A robot's wrist is a fork, and each prong holds a bevel wheel in grease. This cover closes the prong and supports the outer end of the wheel's shaft. Both sides are alike, so 3,000 a year.

Distances are outward from the wrist's middle, in mm. The prong is 89 across and ends in a flat face at 52. It has a 74 bore, and four M3 threads on an 81 circle at 45°. The bevel wheel, 70 across, reaches out to 50, and its 30 mm hub to 54.5. The shaft's end carries a ball bearing, 12 × 21 × 5, from 55.5 to 60.5. A bought rubber cap, 40 × 4, should close the outside.

Tooth forces put up to about 0.6 kN on this bearing. Spatter and dust come from outside; grease must stay inside.

Everything about this cover is round and must share one axis, so it is turned from 6061-T6 bar, which keeps the end of the arm light. Four screw holes are then drilled, and the outside is painted. The spigot, the face round it and the bores are masked: a coat of paint is thicker than the 0.03 mm gap round the spigot, and would make the bearing seat too tight.

A short spigot, 73.94 mm across, centres it in the 74 mm bore. The spigot reaches in only to 50.5 mm, half a millimetre short of the turning wheel. Behind the spigot, a 34 mm bore clears the wheel's hub.

The bearing seat follows, with a 17 mm lip outside it that keeps the outer ring from moving out. On the 105 mm² that the ring projects, 0.6 kN is about 6 MPa, so aluminium needs no steel insert. A 40 mm recess, 4 mm deep, takes the rubber cap.

The rim is 3 mm thick, and the outside rises from it in a curve to 66 mm. The M3 heads sit in pockets on the rim.

The model, in build123d:

```python
"""Prong cover."""

from math import acos, atan2, cos, degrees, dist, pi, radians, sin, tan
from typing import NamedTuple
from build123d import *

def polar(radius, angle, centre=(0, 0)):
    return (centre[0] + radius * cos(radians(angle)), centre[1] + radius * sin(radians(angle)))


def ring(diameter, count, first=0, centre=(0, 0)):
    return [polar(diameter / 2, first + 360 * k / count, centre) for k in range(count)]


PRONG_FACE = 52
PRONG_R = 44.5
WRIST_HALF = 66
PRONG_SCREWS = ring(81, 4, 45)
Y = Vector(0, 1, 0)
PITCH = {3: 0.5, 4: 0.7, 5: 0.8, 6: 1, 8: 1.25, 10: 1.5, 12: 1.5, 16: 2}  # M12 is the fine thread of plugs and glands
CLEAR = {3: 3.4, 4: 4.5, 5: 5.5, 6: 6.6, 8: 9, 10: 11, 16: 18.5}
LEAD_IN = 0.5
SLIP = 0.06
M7 = -0.01
JIG_POINT = 118  # the drill jig's twist drills; its reamers go to the full depth


class Cut(NamedTuple):
    """A round machined feature: drill, tap, ream, spot (counterbore), room (clearance bore), seat (close bore) or groove (in a bore)."""
    kind: str
    at: Vector
    along: Vector
    d: float
    depth: float
    through: bool
    point: float  # of its drill, in degrees


class Turning(NamedTuple):
    """Outside and bore of a turned piece, as (diameter, z) with z rising; a third number rounds the way there."""
    outside: list
    bore: list = []
    grooves: list = []


class Gear(NamedTuple):
    module: float
    teeth: int
    start: float
    end: float
    shift: float = 0

    @property
    def backlash(self):
        """Off each tooth as ground after hardening; a mesh has twice as much."""
        return 0.02 * self.module

    @property
    def tip(self):
        return self.module * (self.teeth + 2 + 2 * self.shift)


def heading(a, b):
    return degrees(atan2(b[1] - a[1], b[0] - a[0]))


def apex(a, from_a, b, from_b, side=1):
    """The point at those distances from a and b, on the left (1) or right (-1) of the line from a to b."""
    span = dist(a, b)
    return polar(from_a, heading(a, b) + side * degrees(acos((span**2 + from_a**2 - from_b**2) / (2 * span * from_a))), a)


def holes(kind, plane, spots, d, depth, through=False, point=140, over=M7):
    """Cuts that go down into the plane, or up from it if the depth is negative."""
    way = plane.z_dir * (-1 if depth > 0 else 1)
    return [Cut(kind, plane.from_local_coords((*p, 0)), way, d + over if kind == "seat" else d, abs(depth), through, point) for p in spots]


def level(z):
    return Plane.XY.offset(z)


def across(x):
    """The plane at x, drawn in y and z; it looks forward."""
    return Plane.YZ.offset(x)


def outline(corners, plane=Plane.XY):
    """A face through corners (x, y) or (x, y, radius)."""
    points, path = [Vector(*c[:2]) for c in corners], []
    if sum(a.cross(b).Z for a, b in zip(points, points[1:] + points[:1])) < 0:
        return outline(corners[::-1], plane)
    for k, (corner, p) in enumerate(zip(corners, points)):
        if len(corner) < 3 or not corner[2]:
            path.append([p])
            continue
        back, on = (points[k - 1] - p).normalized(), (points[(k + 1) % len(points)] - p).normalized()
        half, radius = acos(back.dot(on)) / 2, corner[2]
        crown = p + (back + on).normalized() * (radius / sin(half) - radius)
        path.append([p + back * (radius / tan(half)), crown, p + on * (radius / tan(half))])
    return closed(path, plane)


def closed(path, plane=Plane.XY):
    """A face through single points and three-point arcs, joined by lines."""
    edges = []
    for part, following in zip(path, path[1:] + path[:1]):
        if len(part) == 3:
            edges.append(Edge.make_three_point_arc(*part))
        if (Vector(part[-1]) - Vector(following[0])).length > 1e-6:
            edges.append(Edge.make_line(part[-1], following[0]))
    return plane * Face(Wire(edges))


def hull(circles, plane=Plane.XY, grow=0):
    """The face inside a band laid anticlockwise round circles (x, y, radius)."""
    leaves = [heading(a, b) - degrees(acos((a[2] - b[2]) / dist(a[:2], b[:2]))) for a, b in zip(circles, circles[1:] + circles[:1])]
    arcs = [(c, leaves[k - 1], (leaves[k] - leaves[k - 1]) % 360) for k, c in enumerate(circles)]
    return closed([[polar(c[2] + grow, start + sweep * f, c) for f in (0, 0.5, 1)] for c, start, sweep in arcs], plane)


def disc(d, plane=Plane.XY, at=(0, 0)):
    return plane * Face(Wire.make_circle(d / 2, Plane((*at, 0))))


def oblong(x0, x1, y0, y1, radius=0, plane=Plane.XY):
    return outline([(x0, y0, radius), (x1, y0, radius), (x1, y1, radius), (x0, y1, radius)], plane)


def spun(profile, plane=Plane.XY, at=(0, 0), mode=Mode.ADD):
    """Revolves corners (radius, height) about the plane's normal."""
    origin = plane.from_local_coords((*at, 0))
    return revolve(outline(profile, Plane(origin, plane.x_dir, -plane.y_dir)), Axis(origin, plane.z_dir), mode=mode)


def machine(cuts):
    """Takes the cuts out of the piece; blind threads end in their tap drill."""
    tools = {}
    for cut in cuts:
        r, profile = cut.d / 2, [(0, 0)]
        profile += [(r + LEAD_IN, 0), (r, LEAD_IN)] if cut.kind == "seat" else [(r, 0)]
        profile.append((r, cut.depth))
        if cut.kind == "tap" and not cut.through:
            core = r - PITCH[cut.d] / 2
            profile += [(core, cut.depth), (core, cut.depth + 2 * PITCH[cut.d])]
        if cut.kind == "ream" and not cut.through:
            profile += [(r - 0.1, cut.depth)] if cut.point == JIG_POINT else [(r - 0.1, cut.depth), (r - 0.1, cut.depth + 1)]
        point = profile[-1][0] * tan(radians(90 - cut.point / 2)) if cut.kind in ("drill", "tap", "ream") and not cut.through else 0
        tool = spun([*profile, (0, profile[-1][1] + point)], Plane(cut.at, z_dir=cut.along), mode=Mode.PRIVATE)
        tools.setdefault((cut.kind, cut.d), []).append(tool)
    for alike in tools.values():
        add(alike, mode=Mode.SUBTRACT)


def steps(start, *lands, bore=False, edge=LEAD_IN):
    """A stepped contour from lands (diameter, end), with every outer edge chamfered."""
    way, points = -1 if bore else 1, []
    for k, (d, end) in enumerate(lands):
        rise = way * (d - lands[k - 1][0]) / 2 if k else edge
        fall = way * (d - lands[k + 1][0]) / 2 if k + 1 < len(lands) else edge
        first, last = min(max(rise, 0), edge), min(max(fall, 0), edge)
        points += [(d - 2 * way * first, start), (d, start + first), (d, end - last), (d - 2 * way * last, end)]
        start = end
    return [p for k, p in enumerate(points) if not k or dist(p, points[k - 1]) > 1e-6]


def bored(start, *lands, edge=LEAD_IN):
    return steps(start, *lands, bore=True, edge=edge)


def turn(shape):
    inside = shape.bore or [(0, shape.outside[0][1]), (0, shape.outside[-1][1])]
    corners, path = shape.outside + inside[::-1], []
    for before, (d, z, *radius) in zip(corners[-1:] + corners, corners):
        a, b = (before[0] / 2, before[1]), (d / 2, z)
        path.append([a, polar(radius[0], heading(a, b) - 90, apex(a, radius[0], b, radius[0])), b] if radius else [b])
    revolve(closed(path, Plane.XZ), Axis.Z)
    for d, start, end in shape.grooves:
        spun([(d / 2, start), (d, start), (d, end), (d / 2, end)], mode=Mode.SUBTRACT)


def half_tooth(module, teeth, shift, backlash, radius):
    """Half the angle of a 20 degree involute tooth at that radius."""
    pressure = radians(20)
    roll = acos(min(1, module * teeth / 2 * cos(pressure) / radius))
    thick = pi / 2 + 2 * shift * tan(pressure) - backlash / module
    return degrees(thick / teeth + tan(pressure) - pressure - tan(roll) + roll)


def cut_teeth(gear):
    """Cuts the gaps of a spur gear, with a tooth on +x."""
    tip = gear.tip / 2 + 0.1
    root = gear.tip / 2 - 2.25 * gear.module
    foot = max(root, gear.module * gear.teeth / 2 * cos(radians(20)))
    half = {r: half_tooth(gear.module, gear.teeth, gear.shift, gear.backlash, r) for r in (root, foot, (foot + tip) / 2, tip)}
    path = []
    for k in range(gear.teeth):
        rising, falling = ([polar(r, 360 * k / gear.teeth + side * half[r]) for r in (root, foot, (foot + tip) / 2, tip)] for side in (-1, 1))
        path += [rising[:1], rising[1:], falling[:0:-1], falling[:1]]
    gaps = Face(disc(gear.tip + 1).outer_wire(), [closed(path).outer_wire()])
    extrude(level(gear.start) * gaps, gear.end - gear.start, mode=Mode.SUBTRACT)


BEVEL_FLANK = (-0.72, -0.65, -0.5, -0.25, 0.05, 0.4, 0.75, 1.1)  # heights in modules, from under the lowest contact to over the tip
BEVEL_DEDENDUM, BEVEL_FILLET = 1.25, 0.3  # modules


def bevel_gap(gear, size):
    """The section of the tooth gap on +x, square to the pitch cone: its plane, and one side from the floor up as fillet, wall and flank."""
    d, z = gear.point(size, 0)
    plane = Plane((d / 2, 0, z), -Y, (sin(gear.cone), 0, cos(gear.cone)))
    rays = [gear.flank_ray(gear.shift + height) for height in BEVEL_FLANK]
    foot, *rest = (tuple(plane.to_local_coords(ray * (plane.origin.length / ray.dot(plane.z_dir))))[:2] for ray in rays)
    radius = BEVEL_FILLET * gear.module * size
    corner = [polar(radius, angle, (foot[0] - radius, (gear.shift - BEVEL_DEDENDUM) * gear.module * size + radius)) for angle in (-90, -45, 0)]
    return plane, [Edge.make_three_point_arc(*corner), Edge.make_line(corner[2], foot), Edge.make_spline([Vector(p) for p in (foot, *rest)])]


def cut_bevel_teeth(gear):
    sections = []
    for plane, side in (bevel_gap(gear, size) for size in gear.ends):
        other, over = [edge.mirror(Plane.YZ) for edge in side], Vector(0, (gear.shift + 1.2) * gear.module * gear.ends[1])
        roof = [Edge.make_line(side[-1] @ 1, over), Edge.make_line(over, other[-1] @ 1)]
        sections.append(plane * Wire([Edge.make_line(other[0] @ 0, side[0] @ 0), *side, *roof, *other[::-1]]))
    gap = Solid.make_loft(sections, ruled=True)
    add([gap.rotate(Axis.Z, 360 * (k + 0.5) / gear.teeth) for k in range(gear.teeth)], mode=Mode.SUBTRACT)


def key_face(key):
    ends = (key.start + key.width / 2, key.start + key.length - key.width / 2)
    return hull([(0, z, key.width / 2) for z in ends], across(key.floor))


def cut_keyseat(key):
    extrude(key_face(key), key.height, mode=Mode.SUBTRACT)


def flat_face(flat):
    """The face of a flat (height over the axis, from, to) on +x of a shaft."""
    height, start, end = flat
    return oblong(-9, 9, start, end, 0, across(height))


def cut_keyway(key):
    extrude(oblong(0, key.roof, -key.width / 2, key.width / 2, 0, level(key.start)), 60, both=True, mode=Mode.SUBTRACT)


TICK_W, TICK_L, TICK_DEEP = 1.5, 5, 0.5


def cut_ticks(ticks):
    for floor in ticks:
        extrude(hull([(x, 0, TICK_W / 2) for x in (-TICK_L / 2, TICK_L / 2)], floor), 3 * TICK_DEEP, mode=Mode.SUBTRACT)


WHEEL_BACK = 54.5
PRONG_COVER = Turning(
    [(73, PRONG_FACE - 1.5), (74 - SLIP, PRONG_FACE - 1), (74 - SLIP, PRONG_FACE), (2 * PRONG_R, PRONG_FACE), (2 * PRONG_R, PRONG_FACE + 3), (48, WRIST_HALF, 28)],
    bored(PRONG_FACE - 1.5, (34, WHEEL_BACK + 1), (21 + M7, WHEEL_BACK + 6), (17, WRIST_HALF - 4), (40, WRIST_HALF), edge=0.3),
)
PRONG_COVER_CUTS = [*holes("spot", level(PRONG_FACE + 11), PRONG_SCREWS, 6, 8), *holes("drill", level(PRONG_FACE + 3), PRONG_SCREWS, CLEAR[3], 3, True)]
shape = PRONG_COVER
cuts = PRONG_COVER_CUTS
gear = None
key = None
flat = None
ticks = ()

with BuildPart() as piece:
    turn(shape)
    machine(cuts)
    cut_ticks(ticks)
    if flat:
        extrude(flat_face(flat), 3, mode=Mode.SUBTRACT)
    if key:
        (cut_keyway if shape.bore and abs(min(d for d, _ in shape.bore) - key.shaft) < 0.1 else cut_keyseat)(key)
    if gear:
        (cut_teeth if isinstance(gear, Gear) else cut_bevel_teeth)(gear)

result = piece.part
```
